Two hydraulic rams tip a pallet fork. Each ram's foot is pinned between a pair of these brackets on a cross member.
- The pin is 35 in diameter, its centre 100 above the cross member's top.
- That top is 250 wide along the ram's direction, with a 6 mm wall and corners rounded at 12. The bracket is welded on.
- The ram points 21° to 29° above level. Its barrel, 95 in diameter, begins 60 from the pin's centre and is wider than the gap between the brackets.
- At relief pressure a ram pushes with 80 kN, shared by two brackets.
- The pin bores of a pair must line up after welding.
- Mud and water reach it.
- 240 a year.

I cut the bracket from 20 mm S355 plate. Each takes 40 kN. Beside the bore at least 49 x 20 mm remain, so the stress there is 41 MPa, and the pin presses with 40,000 / (35 × 20) = 57 MPa.

The head is rounded and stays within about 45 mm of the pin on the ram's side, which clears the barrel at 60.

Below the head the plate spreads to a foot 220 long. It covers nearly all of the cross member's flat top, so the pull enters close to the side walls and doesn't bend the middle of a 6 mm wall. The push tries to tip the bracket with 37 kN × 100 mm, which is only 23 MPa at the foot.

The laser cuts the outline. The 35 mm bore is finished after welding, in line with its partner.

CAD program (CadQuery, mm):

```python
"""Ram bracket."""

import cadquery as cq

CROSS_X = (250, 1500)
CROSS_Z = (200, 400)
RAM_FOOT = (CROSS_X[0], CROSS_Z[1] + 100)
TIP_RAM_PIN = 35


def make_ram_bracket():
    """The origin is the pin's centre; the cross member's top is at z = -100. The foot ends 9 short of the inside of each side wall."""
    foot = CROSS_Z[1] - RAM_FOOT[1]
    half = [(110, foot), (110, foot + 17), (44, -22), (42, 42)]
    return (
        cq.Workplane("XZ")
        .polyline(half + [(-x, z) for x, z in half[::-1]])
        .close()
        .extrude(10, both=True)
        .edges("|Y")
        .edges(cq.selectors.BoxSelector((-45, -11, -23), (45, 11, -21)))
        .fillet(30)
        .faces(">Z")
        .edges("|Y")
        .fillet(38)
        .cut(cq.Workplane("XZ").circle(TIP_RAM_PIN / 2).extrude(10, both=True))
    )


result = make_ram_bracket()
```
